The sheet cabinet on a robot's deck lifts off as one piece for major repairs. Along the foot of each side wall it needs something solid by which to hold it to the floor.

Measured from the wall's inner face and from its front end:
- Wall: 2.5 thick, 895 long, standing on the floor.
- Floor: 3 thick, with two 9 mm holes, 20 in from the wall, 97.5 and 797.5 from its front end. Screws come up from below.
- A floor bracket ends 52 in from the wall.
- By the left wall, the battery's isolator stands on the floor and ends 45.5 in from the wall.
- A socket in the wall begins 84 above the floor.
- The cabinet weighs about 150 kg; jolts of 2 g try to lift it, shared by four screws.
- 200 pieces a year.

Each screw's share is 150 x 9.81 x 2/4 = 0.74 kN. The wall pulls 20 to one side of the screw, and a bar 40 wide pries on the floor with its other edge, so the screw holds up to 0.74 x 40/20 = 1.48 kN. That is still little for an M8, so the part is sized by its thread and by handling. I take a flat bar shape, 40 x 8 in S355, laser-cut and with two holes tapped M8. Eight millimetres gives a thread as deep as the screw is thick.

At 40 wide, the bar lies against the wall with the holes on its centre line, 20 in, and ends 12 short of the floor bracket and 5.5 short of the isolator. It is 820 long and starts 37.5 from the wall's front end, which puts each hole 60 from an end of the bar. The bar is welded to the wall in stitches along its whole upper edge, which spreads the pull along the thin sheet.

The model, in build123d:

```python
"""Cabinet sill. y runs aft from the deck's front face, so the wall's front end lies at y = 1922.5; x = 0 is the line of the holes, 20 in from the wall, and z = 0 the floor's top."""

import math
from build123d import *

SILL_W = 40
SILL_T = 8
CABINET_SILL = (1960, 2780, 2)
UPRIGHT = (Align.CENTER, Align.CENTER, Align.MIN)
CUT = Mode.SUBTRACT


def spaced(first, last, count):
    return [first + (last - first) * k / (count - 1) for k in range(count)]


def boss(d, z0, z1, at=((0, 0),), plane=Plane.XY, mode=Mode.ADD):
    with Locations(*[plane.location * Pos(x, y, min(z0, z1)) for x, y in at]):
        Cylinder(d / 2, abs(z1 - z0), align=UPRIGHT, mode=mode)


def bore(d, z0, z1, at=((0, 0),), plane=Plane.XY):
    boss(d, z0, z1, at, plane, CUT)


def outline(points, plane=Plane.XY):
    """A closed sketch through (x, y) or (x, y, corner radius)."""
    edges, ends = [], []
    for before, here, after in zip(points[-1:] + points[:-1], points, points[1:] + points[:1]):
        p, r = Vector(*here[:2]), here[2] if len(here) > 2 else 0
        a, b = (Vector(*before[:2]) - p).normalized(), (Vector(*after[:2]) - p).normalized()
        half = math.radians(a.get_angle(b)) / 2
        back = r / math.tan(half) if r else 0
        ends.append((p + a * back, p + b * back))
        if r:
            edges.append(Edge.make_three_point_arc(ends[-1][0], p + (a + b).normalized() * (r / math.sin(half) - r), ends[-1][1]))
    edges += [Edge.make_line(p[1], q[0]) for p, q in zip(ends, ends[1:] + ends[:1]) if (p[1] - q[0]).length > 1e-6]
    face = Face(Wire.combine(edges)[0])
    return plane * (face if face.normal_at().Z > 0 else -face)


def oblong(x0, x1, y0, y1, r=0, plane=Plane.XY):
    return outline([(x0, y0, r), (x1, y0, r), (x1, y1, r), (x0, y1, r)], plane)


def sill_screws(sill):
    return spaced(sill[0] + 60, sill[1] - 60, sill[2])


sill = CABINET_SILL

with BuildPart() as bar:
    extrude(oblong(-SILL_W / 2, SILL_W / 2, sill[0], sill[1]), SILL_T)
    bore(8, 0, SILL_T, [(0, y) for y in sill_screws(sill)])

result = bar.part
```
